The body of an electric cylinder guides a 50 mm piston on plastic rings at up to 250 mm/s and ties a bearing block at its lower end to a cap at its upper end, against a pull of about 12.8 kN when the piston hits the upper stop. Both neighbours are 64 mm square with 49.9 mm spigots, 7 mm long below and 16 mm above, each sealed by an O-ring, and four M8 screws on a 46.5 mm square. From the lower end face, the upper stop's striking face must stand at 350 mm, and it hangs 42 mm below the cap's joint face; a grease nipple on the piston parks at 57 mm, facing one side, and the air must leave on the opposite side above the piston. The yearly need is 360.

The stop's position fixes the length: 350 + 42 = 392 mm. At 360 a year, about 140 m of profile, one extrusion die pays for itself by giving the 64 mm outside, the bore and four screw channels together. A round tube would need tie rods or welded flanges.

6063-T6 extrudes well and is strong enough: 12.8 kN over about 1800 mm² is 7 MPa. The channels are 6.8 mm, the core size for M8, so each end only needs tapping, 20 mm deep. The profile also has two narrow grooves in each face.

Each length is sawn and faced, chamfered so that the O-rings enter unhurt, and honed to 50 mm for the guide rings. An M12 hole at 57 mm reaches the nipple. On the opposite side an M5 breather hole sits 20 mm below the top, where its edge just clears the 16 mm spigot.

The part in build123d (millimetres):

```python
"""Barrel."""

from build123d import *

LEAD_IN = 0.5
OVERTRAVEL = 3                                   # from each end of the working stroke to its buffer
BOX_Z = 28
BOX_H = 38
PLATE_T = 12
BLOCK_H = 30
BARREL_L = 392
PLATE_Z = BOX_Z + BOX_H
BLOCK_Z = PLATE_Z + PLATE_T
BARREL_Z = BLOCK_Z + BLOCK_H
BARREL, BARREL_R, BORE = 64, 7, 50               # ISO 15552 size 50: four M8 on a 46.5 square
PORTS = [(x, y) for x in (-23.25, 23.25) for y in (-23.25, 23.25)]
PORT_TAP = 20
SLOT_AT, SLOT_NECK, SLOT_LIP, SLOT_W, SLOT_DEPTH = 12, 3, 1.5, 4.4, 4.5
BREATHER_Z = BARREL_L - 20
BLOCK_SPIGOT = 7
LOWER_BUFFER_T = 36
BUFFER_SINK = 4
BUFFER_CAP_T = 4
BUFFER_NOSE_H = 6
NUT_FLANGE_T = 10
LOWER_BUFFER_Z = BARREL_Z + BLOCK_SPIGOT - BUFFER_SINK
BUFFER_CAP_Z = LOWER_BUFFER_Z + LOWER_BUFFER_T
NUT_Z = BUFFER_CAP_Z + BUFFER_CAP_T + BUFFER_NOSE_H + OVERTRAVEL
SERVICE_THREAD = 12
NIPPLE_Z = NUT_Z + NUT_FLANGE_T / 2
UP = (Align.CENTER, Align.CENTER, Align.MIN)
CUT = Mode.SUBTRACT
CENTRE = ((0, 0),)


def boss(d, z0, z1, at=CENTRE, mode=Mode.ADD):
    with Locations(*[(x, y, z0) for x, y in at]):
        Cylinder(d / 2, z1 - z0, align=UP, mode=mode)


def bore(d, z0, z1, at=CENTRE):
    boss(d, z0, z1, at, CUT)


def lead_in(d, z, way, at=CENTRE):
    """The chamfer at the mouth of a bore that opens upward (way 1) or downward (-1) at height z."""
    with Locations(*[Pos(x, y, z) * Rot(90 + 90 * way, 0, 0) for x, y in at]):
        Cone(d / 2 + LEAD_IN, d / 2, LEAD_IN, align=UP, mode=CUT)


def barrel_section(inside=BORE):
    with BuildSketch() as section:
        RectangleRounded(BARREL, BARREL, BARREL_R)
        Circle(inside / 2, mode=CUT)
        with Locations(*PORTS):
            Circle(6.8 / 2, mode=CUT)
        with PolarLocations(BARREL / 2, 4), Locations((0, -SLOT_AT), (0, SLOT_AT)):
            Rectangle(2 * SLOT_LIP + 1, SLOT_NECK, mode=CUT)
            with Locations((-(SLOT_LIP + SLOT_DEPTH) / 2, 0)):
                RectangleRounded(SLOT_DEPTH - SLOT_LIP, SLOT_W, 0.6, mode=CUT)
    return section.sketch


with BuildPart() as barrel:
    extrude(barrel_section(), BARREL_L)
    bore(8, 0, PORT_TAP, PORTS)
    bore(8, BARREL_L - PORT_TAP, BARREL_L, PORTS)
    lead_in(BORE, 0, -1)
    lead_in(BORE, BARREL_L, 1)
    with Locations(Plane.YZ.shift_origin((0, 0, BREATHER_Z))):
        bore(5, 0, BARREL)
    with Locations(Plane.YZ.shift_origin((0, 0, NIPPLE_Z - BARREL_Z))):
        bore(SERVICE_THREAD, -BARREL, 0)

result = barrel.part
```
